Two of these, side by side, carry a robot's head and its lifting grip; 4,000 a year.

Datum: top of the steel foot plate, at the part's own centre line; height upward, y rearward.
- It is welded to the foot plate at the bottom and to the head's bracket at the top, height 1,062, y = 98.7.
- It rises plumb, then leans back 6.7 degrees from a knee at height 222, on a radius of 800 mm, as the covers do.
- Room between the covers and the hand opening: 14 mm wide, 20 mm deep.
- A cable with its plug on, about 7.5 × 6 mm, is drawn up through it.
- A welded bar at height 950 brings 260 N upward. At height 662, where a stiffening plate ends, this means 8.8 N m fore and aft.
- The head must sway as little as possible.

The cable asks for a hollow section, and the narrow room for a flat one. A steel tube, 16 × 12 × 2 mm, stands with its deep side fore and aft, the way the head sways. Its bore of 12 × 8 mm passes the plug.

Stiffness decides, not strength. With its rounded corners the tube has about 2,560 mm⁴ fore and aft. At height 662 the lift gives 8,800 / 320 = 28 MPa in bending and about 3 in tension, far under the yield of S235. Aluminium of the same size would hold too, but would sway three times as much.

The single bend has a radius of 800 mm on the centre line. So gentle a bend hardly flattens the tube, leaves the bore open for the cable and follows the covers. S235 welds easily to foot and bracket, and the finished frame is painted as one.

The part in CadQuery (millimetres):

```python
"""Neck rail. The solid stands on the brief's datum; the heights in the program count from the floor, 78 mm lower, and neck_y from the wheels' axle."""

import math
import cadquery as cq

PLATE_T = 2  # of the charging dock's floor plate, on which the robot is drawn parked
MAT_T = 1  # rubber under the dock's plate
PLATE_Z = MAT_T + PLATE_T  # the top of the dock's plate
WHEEL_D = 152
WHEEL_SINK = 1  # the parked wheels sit so deep in two windows of the dock's plate
TREAD_Z = PLATE_Z - WHEEL_SINK
AXLE_Z = TREAD_Z + WHEEL_D / 2
AXLE_FLATS = 10
SHELF_Z = AXLE_Z - AXLE_FLATS / 2
NECK_Y, KNEE_Z, KNEE_R, LEAN = 10, 300, 800, 6.7  # it rises plumb, and leans back from the knee
RAIL_W = 12
RAIL_D = 16
RAIL_WALL = 2
RAIL_R = 3
RAIL_TOP = 1140
FOOT_T = 5


def tan(degrees):
    return math.tan(math.radians(degrees))


def neck_y(z):
    """The neck's centre line."""
    tangent = KNEE_R * tan(LEAN / 2)
    rise = z - KNEE_Z + tangent
    if rise > KNEE_R * math.sin(math.radians(LEAN)):
        return NECK_Y + (z - KNEE_Z) * tan(LEAN)
    return NECK_Y + KNEE_R - math.sqrt(KNEE_R**2 - max(rise, 0) ** 2)


RAIL_Z = SHELF_Z + FOOT_T


def rail_line(z0, z1):
    """A rail's centre line between two heights above the floor, drawn with the rail's foot as origin."""
    tangent = KNEE_R * tan(LEAN / 2)
    knee = KNEE_Z - RAIL_Z
    lean = math.radians(LEAN)
    leave = (tangent * math.sin(lean), knee + tangent * math.cos(lean))
    return (
        cq.Workplane("YZ")
        .moveTo(0, z0 - RAIL_Z)
        .lineTo(0, knee - tangent)
        .tangentArcPoint(leave, relative=False)
        .lineTo(neck_y(z1) - NECK_Y, z1 - RAIL_Z)
        .wire()
        .val()
    )


path = rail_line(RAIL_Z, RAIL_TOP)
core = (RAIL_W - 2 * RAIL_R, RAIL_D - 2 * RAIL_R)  # between the centres of the corner radii

bore = cq.Workplane("XY").rect(*core).offset2D(RAIL_R - RAIL_WALL).sweep(path)
rail = cq.Workplane("XY").rect(*core).offset2D(RAIL_R).sweep(path).cut(bore)

result = rail
```
